Heights in this brief start at the mounting face of a small geared stepper, whose 3 mm shaft stands 9.5 mm out and has a flat, 2.5 mm across, on its last 8 mm. The part passes the motor's torque, at most 85 N mm when someone twists the robot's head by hand, to a 51-tooth acetal wheel of module 0.6 at 20.5 mm centres, whose teeth lie between 4.3 and 8.3 mm; the ratio is 3:1. Two screw heads, 3.2 mm across and 2.3 mm high, sit 4.5 mm from the shaft on either side. It runs greased from -30 to 85 °C, and 20,000 are needed a year.

A ratio of 3:1 gives 17 teeth. Their pitch radius is 5.1 mm, so the force is 85 / 5.1 = 17 N, and over the wheel's 4 mm width that asks about 25 MPa at the root. Moulded acetal bears that, and needs no machining at this volume.

The teeth are 4.8 mm wide, so they cover the wheel's by 0.4 mm at each end and the mesh stays full when heights scatter. Below them the gear narrows to a 5.2 mm hub, 2.4 mm long, which passes between the screw heads with 0.3 mm to spare.

The D-shaped bore is 0.08 mm tighter than the shaft. The pinion is pressed down to the end of the flat, which sets its height without a spacer, and the flat carries the torque even if the press fit relaxes in the heat. A 0.2 mm chamfer leads the shaft in.

The model, in build123d:

```python
"""Pinion. Pressed on the motor's D-shaft, down to the end of the flat. z = 0 is the hub's lower end, 1.5 mm above the motor's mounting face. A hand that twists the head pulls the stepper over its poles at about 85 N mm here, which asks 25 MPa of the teeth."""

import math
from build123d import *

MODULE = 0.6
PINION_TEETH = 17
BACKLASH = 0.12
PRESSURE_ANGLE = 20
SHAFT_D = 3
SHAFT_FLAT = 2.5
PINION_W, PINION_HUB_D, PINION_HUB_L, PINION_PRESS = 4.8, 5.2, 2.4, 0.08
ON_BASE = (Align.CENTER, Align.CENTER, Align.MIN)


def polar(r, angle):
    return r * math.cos(math.radians(angle)), r * math.sin(math.radians(angle))


def gear_outline(teeth, gap_at):
    """Involute spur teeth, with the middle of a gap at the angle gap_at."""
    pitch_r = MODULE * teeth / 2
    base_r, root_r, tip_r = pitch_r * math.cos(math.radians(PRESSURE_ANGLE)), pitch_r - 1.25 * MODULE, pitch_r + MODULE
    involute = lambda r: math.degrees(math.tan(a := math.acos(min(base_r / r, 1))) - a)
    half = lambda r: 90 / teeth - math.degrees(BACKLASH / 4 / pitch_r) + involute(pitch_r) - involute(r)
    flank = (root_r, pitch_r, tip_r) if root_r > base_r else (base_r, pitch_r, tip_r)
    with BuildSketch() as sketch:
        with BuildLine():
            for k in range(teeth):
                middle = gap_at + (k + 0.5) * 360 / teeth
                for side in (-1, 1):
                    ThreePointArc(*(polar(r, middle + side * half(r)) for r in flank))
                    if root_r < base_r:
                        Line(polar(root_r, middle + side * half(base_r)), polar(base_r, middle + side * half(base_r)))
                Line(polar(tip_r, middle - half(tip_r)), polar(tip_r, middle + half(tip_r)))
                Line(polar(root_r, middle + half(root_r)), polar(root_r, middle + 360 / teeth - half(root_r)))
        make_face()
    return sketch.sketch


top, bore_r = PINION_HUB_L + PINION_W, (SHAFT_D - PINION_PRESS) / 2
with BuildPart() as pinion:
    Cylinder(PINION_HUB_D / 2, PINION_HUB_L, align=ON_BASE)
    extrude(Plane.XY.offset(PINION_HUB_L) * gear_outline(PINION_TEETH, 90 + 180 / PINION_TEETH), amount=PINION_W)
    with BuildSketch():
        Circle(bore_r)
        with Locations((0, SHAFT_FLAT - SHAFT_D / 2 - PINION_PRESS / 2)):
            Rectangle(SHAFT_D, SHAFT_D, align=(Align.CENTER, Align.MIN), mode=Mode.SUBTRACT)
    extrude(amount=top, mode=Mode.SUBTRACT)
    chamfer(pinion.faces().sort_by(Axis.Z)[0].inner_wires()[0].edges(), 0.2)

result = pinion.part
```
